The wearer opens our bracelet clasp by pushing a small control along the rim of a ring. That control is yours.

Radii are from the ring's centre. It fixes into a sliding bolt, in a radial blind hole 1.25 mm across, from radius 7.05 down to 5.85 mm. Plating later closes the hole by about 0.05 mm. On the way it passes a slot in a tube whose outer face is at radius 7.5 mm. The slot is 1.4 mm wide and 6.83 mm long, and its ends must stop the control after 45° of travel. Collars 1.4 mm wide stand beside the slot, domed in an arc from radius 7.75 mm at their edges to 8.2 mm in the middle, the nearest centred 10.5° from the control. Stay within radius 11.5 mm.

A thumb may push 20 N against the stop. It has to feel smooth, look like polished silver, contain no nickel and be cheap. 2,000 a year.

A thumb needs something round to push, and the slot needs a straight stem, so this is a ball and stem turned in one piece from brass C260 rod and silver plated.

The stem is 1.2 mm. In the 6.83 mm slot that gives the 45° of travel, with 0.1 mm free at each side before plating.

The ball is 2.3 mm, centred at radius 9.1 mm. It clears the tube by 0.45 mm and the nearest collar by about 0.33 mm, and ends at 10.25 mm. Keeping it low keeps the lever short: 20 N acts 1.6 mm above the stop, giving 32 N·mm and 189 MPa in the stem. Hard-drawn rod carries that, so the knob is pressed in cold, not soldered. The foot carries the same moment and needs a thumb test.

The last 1.2 mm is knurled to 1.26 mm. Plating on foot and hole brings the grip to about 0.1 mm.

The part in CadQuery (millimetres):

```python
"""Knob. The origin is the ball's centre, 9.1 mm from the ring's centre, and Z points outward."""

import cadquery as cq

RING_D, TUBE_D = 15, 2.8
RING_R = (RING_D - TUBE_D) / 2
BOLT_D = 1.9  # the sliding bolt that takes the stem
KNOB_D, KNOB_REACH = 2.3, 9.1
STEM_D, STEM_HOLE, STEM_DEPTH = 1.2, 1.25, 1.2  # knurled, and pressed into the bolt through the slot
KNURL_D = STEM_HOLE + 0.01  # over the teeth, which alone grip; 0.1 tight once knob and bolt are plated
STEM_FOOT = RING_R + BOLT_D / 2 - STEM_DEPTH

stem = cq.Workplane("XY").circle(STEM_D / 2).extrude(STEM_FOOT - KNOB_REACH)
knurl = (
    cq.Workplane("XY")
    .workplane(offset=STEM_FOOT - KNOB_REACH)
    .circle(KNURL_D / 2)
    .extrude(STEM_DEPTH)
)
knob = cq.Workplane("XY").sphere(KNOB_D / 2).union(stem).union(knurl)

result = knob
```
